A small holding brake must sit centred above a flat motor whose outside turns, and this piece carries it; 400 are needed a year, inside a closed gripper. From the motor's axis, and up from the base plate that carries the motor, the motor is 43 mm across and 14.2 mm high, and parallel to the side walls, midway between two of the four points below, a 14 mm wide tab with its leads reaches 31 mm out; the base plate offers four points on a 38 mm square, two M3 threads on one diagonal and two 3 mm dowels on the other. The brake body is 32 mm across, stands with its face 17.9 mm up, is held by three M2 screws on a 28 mm circle that reach 3 mm below that face, and passes 0.14 N m; its 9 mm hub turns with the 4 mm motor shaft, and side walls stand 26.5 mm from the axis.

The torque is slight: across dowels 53.7 mm apart, 0.14 N m is 2.6 N. What counts is that the brake stays concentric with the shaft. Loose spacers would let it wander, so plate and legs are one piece of 6061, milled in two set-ups. The brake's pilot and the dowel holes are cut in the same one.

The pilot is 32.02 mm across and 1.5 mm deep, inside a 36 mm disc. Below it 3 mm of plate remain for the M2 threads, and its underside clears the turning motor by 0.7 mm. A 14 mm hole gives the hub and shaft room.

Four arms run out to legs 7.4 mm wide. A 46 mm bore between them leaves 1.5 mm around the motor and keeps the legs whole. They reach 22.7 mm to each side of the axis, inside the side walls. The space between the legs stays open for the motor's leads.

The model, in CadQuery:

```python
"""Brake plate. It stands over the motor on four legs, two of them dowelled, and centres the brake in a pilot.

Drawn in its place in the gripper: the motor's axis is at x = -43.5, y = 0, and the top of the base plate, here called
the gear plate, at z = 65.1.
"""

import math
import cadquery as cq

LEAD_IN = 0.3  # at the mouths of seats
CLEAR = {2: 2.2, 2.5: 2.9, 3: 3.4, 4: 4.5}  # ISO 273 clearance holes
DOWEL_D = 3
MODULE = 0.5
WHEEL_Z = 76
LAY_PINION_Z = 20
LAY_WHEEL_Z = 60
MOTOR_PINION_Z = 18
LAY_X = -MODULE * (WHEEL_Z + LAY_PINION_Z) / 2
MOTOR_X = LAY_X - MODULE * (LAY_WHEEL_Z + MOTOR_PINION_Z) / 2
GEAR_PLATE_Z = 60
GEAR_PLATE_T = 5.1
GEAR_PLATE_TOP = GEAR_PLATE_Z + GEAR_PLATE_T
SEAT_PLAY = 0.02
POST_GRID = 38
POST_D = 7.4
BRAKE_PLATE_Z = 80
BRAKE_PLATE_T = 3
BRAKE_D = 32
BRAKE_PCD = 28
BRAKE_PLATE_D, BRAKE_ARM_R, BRAKE_WAY, BRAKE_PILOT, MOTOR_ROOM = 36, 5.5, 14, 1.5, 46
BRAKE_Z = BRAKE_PLATE_Z + BRAKE_PLATE_T
BRAKE_PLATE_TOP = BRAKE_Z + BRAKE_PILOT
POSTS = [(MOTOR_X + a * POST_GRID / 2, b * POST_GRID / 2) for a in (-1, 1) for b in (-1, 1)]
POST_SCREWS, POST_DOWELS = POSTS[::3], POSTS[1:3]
BRAKE_SCREWS = [(BRAKE_PCD / 2 * math.cos(k * math.tau / 3), BRAKE_PCD / 2 * math.sin(k * math.tau / 3)) for k in range(3)]


def under(z):
    """A face that looks down; its y runs against the product's."""
    return cq.Workplane(cq.Plane((0, 0, z), (1, 0, 0), (0, 0, -1)))


def flipped(points):
    return [(x, -y) for x, y in points]


def in_arm_corner(edge):
    """Where an arm leaves the round plate."""
    c = edge.Center()
    return abs(math.hypot(c.x - MOTOR_X, c.y) - BRAKE_PLATE_D / 2) < 0.01 and abs(c.y) > 1


height = BRAKE_PLATE_TOP - GEAR_PLATE_TOP
outline = cq.Workplane("XY", origin=(MOTOR_X, 0, GEAR_PLATE_TOP))
part = outline.circle(BRAKE_PLATE_D / 2).extrude(height)
for turn in (45, -45):
    part = part.union(outline.slot2D(POST_GRID * math.sqrt(2) + POST_D, POST_D, turn).extrude(height))
part = part.edges("|Z").filter(in_arm_corner).fillet(BRAKE_ARM_R)

# the motor's room, the way through and the brake's pilot with its lead-in
pilot_r = (BRAKE_D + SEAT_PLAY) / 2
bore = (
    cq.Workplane("XZ", origin=(MOTOR_X, 0, 0))
    .polyline([
        (0, GEAR_PLATE_TOP),
        (MOTOR_ROOM / 2, GEAR_PLATE_TOP),
        (MOTOR_ROOM / 2, BRAKE_PLATE_Z),
        (BRAKE_WAY / 2, BRAKE_PLATE_Z),
        (BRAKE_WAY / 2, BRAKE_Z),
        (pilot_r, BRAKE_Z),
        (pilot_r, BRAKE_PLATE_TOP - LEAD_IN),
        (pilot_r + LEAD_IN, BRAKE_PLATE_TOP),
        (0, BRAKE_PLATE_TOP),
    ])
    .close()
    .revolve(360, (0, 0), (0, 1))
)
part = part.cut(bore)

part = (
    part.copyWorkplane(cq.Workplane("XY", origin=(MOTOR_X, 0, BRAKE_Z)))
    .pushPoints(BRAKE_SCREWS)
    .hole(2, BRAKE_PLATE_T)
)
part = (
    part.copyWorkplane(under(GEAR_PLATE_TOP))
    .pushPoints(flipped(POST_SCREWS))
    .hole(CLEAR[3])
)
part = (
    part.copyWorkplane(under(GEAR_PLATE_TOP))
    .pushPoints(flipped(POST_DOWELS))
    .cskHole(DOWEL_D + SEAT_PLAY, DOWEL_D + SEAT_PLAY + 2 * LEAD_IN, 90)
)

result = part
```
